- Holds the motor that drives the X belt of a laboratory gantry robot, at the left end of the moving beam.
- Datum: motor axis at the motor's mounting face; x right along the belt, y to the rear, z up.
- Motor: 42.3 mm square, 0.37 kg, body behind the face. Pilot 22 x 2 mm; M3 threads 4.5 mm deep on a 31 mm square.
- End plate: inner face at x = -35, 8 mm thick, with 4.5 mm holes at y = 17, z = ±14. Screws can be reached only from its outer side.
- Belt: runs 16 mm in front of the motor face and is tightened at its other end. Stalled, the motor pulls 0.33 N m / 6.37 mm = 52 N toward +x.
- A cable tray's flange hangs down to z = 24.4.
- Indoors, 0 to 40 °C; 150 needed yearly.

A motor face and an end plate at right angles, 35 mm from the shaft, call for a simple angle. I cut it from 3 mm 5052 sheet, bend it once and anodise it. 5052 takes the 3 mm inside radius without cracking.

The face is 46 mm high. That covers the 42.3 mm motor and stays 1.4 mm under the tray's flange. A 22.5 mm hole clears the pilot, and four 3.4 mm holes take the motor screws. They are round, since the belt is tightened elsewhere.

The flange runs back beside the motor, with 10.9 mm between them. No driver fits in there, so the flange has two 5.4 mm holes for self-clinching M4 nuts, and the screws come through the end plate from outside.

The belt pulls 33 mm in front of those screws. Across the two holes the flange sees 52 x 33 / 52.8 = 33 MPa, well below the roughly 190 MPa at which 5052-H32 yields.

The part in build123d (millimetres):

```python
"""Motor bracket."""

import math
from build123d import *

RIGHT = (1, 0, 0)
FRONT = (0, -1, 0)
BACK = (0, 1, 0)
SIDES, CUT = (-1, 1), Mode.SUBTRACT
UNDER = (Align.CENTER, Align.CENTER, Align.MAX)
CLEAR = {2.5: 2.9, 3: 3.4, 4: 4.5, 5: 5.5, 8: 9}  # clearance holes
CLINCH = {3: 4.2, 4: 5.4, 5: 6.4}  # holes for self-clinching nuts
T = 2
INNER, PLATE = 434, 8
RAIL_15 = dict(w=15, h=10, pitch=40, top=16, gap=4, wide=32, long=58.8, holes=25, deep=4)  # miniature profile rails, long carriages
END_X = INNER - RAIL_15["top"] - PLATE
BEAM_Y = 506
BEAM_Z = 591
BEAM_W = 36
BEAM_H = 92
BEAM_BACK = BEAM_Y + BEAM_W / 2
SHELF_Z = BEAM_H / 2 + RAIL_15["top"]
BELT_LEAD = 40
BELT_OUT = 8
CLAMP_REACH = 20
PITCH_R = BELT_LEAD / math.tau
X_PULLEY_X = 375
X_CLAMP_Y = BEAM_BACK + PLATE
X_CLAMP_Z = BEAM_Z + SHELF_Z + PLATE / 2
X_BELT_Z, X_MOTOR_Y = X_CLAMP_Z - CLAMP_REACH - PITCH_R, X_CLAMP_Y + 3 * BELT_OUT
MOUNT_HOLES = [(X_MOTOR_Y + 17, X_BELT_Z + s * 14) for s in SIDES]
NEMA_17 = (42.3, 48, 31, 3, 4.5)


def seat(point, way, across=None):
    """A place whose z axis points along way."""
    return Plane(point, x_dir=across, z_dir=way).location


def facing(y, points, way=FRONT):
    return [seat((x, y, z), way) for x, z in points]


def sideways(x, points, way=RIGHT):
    return [seat((x, y, z), way) for y, z in points]


def corners(w, h, at=(0, 0)):
    return [(at[0] + a * w / 2, at[1] + b * h / 2) for a in SIDES for b in SIDES]


def drill(places, d, depth=PLATE):
    with Locations(*places):
        Cylinder(d / 2, depth, align=UNDER, mode=CUT)


def block(xs, ys, zs, mode=Mode.ADD):
    with Locations((sum(xs) / 2, sum(ys) / 2, sum(zs) / 2)):
        Box(*[abs(b - a) for a, b in (xs, ys, zs)], mode=mode)


def flange(start, end, inward, way, height, t=T):
    """A square bend of inside radius t and its flange, along the outside corner from start to end."""
    with BuildPart() as p:
        with BuildSketch(Plane(start, x_dir=inward, z_dir=Vector(inward).cross(Vector(way)))):
            with Locations((2 * t, 2 * t)):
                Circle(2 * t)
                Circle(t, mode=CUT)
            Rectangle(2 * t, 2 * t, align=Align.MIN, mode=Mode.INTERSECT)
            with Locations((0, 2 * t)):
                Rectangle(t, height - 2 * t, align=Align.MIN)
        run = Vector(end) - Vector(start)
        extrude(amount=run.length, dir=run.normalized())
    return p.part


x = X_PULLEY_X - END_X
with BuildPart() as p:
    block((x + 6, 25), (-3, 0), (-23, 23))
    add(flange((x, -3, -23), (x, -3, 23), RIGHT, BACK, 30, 3))
    drill(facing(-3, [(0, 0)]), 22.5)
    drill(facing(-3, corners(NEMA_17[2], NEMA_17[2])), CLEAR[3])
    drill(sideways(x + 3, [(y - X_MOTOR_Y, z - X_BELT_Z) for y, z in MOUNT_HOLES]), CLINCH[4])

result = p.part
```
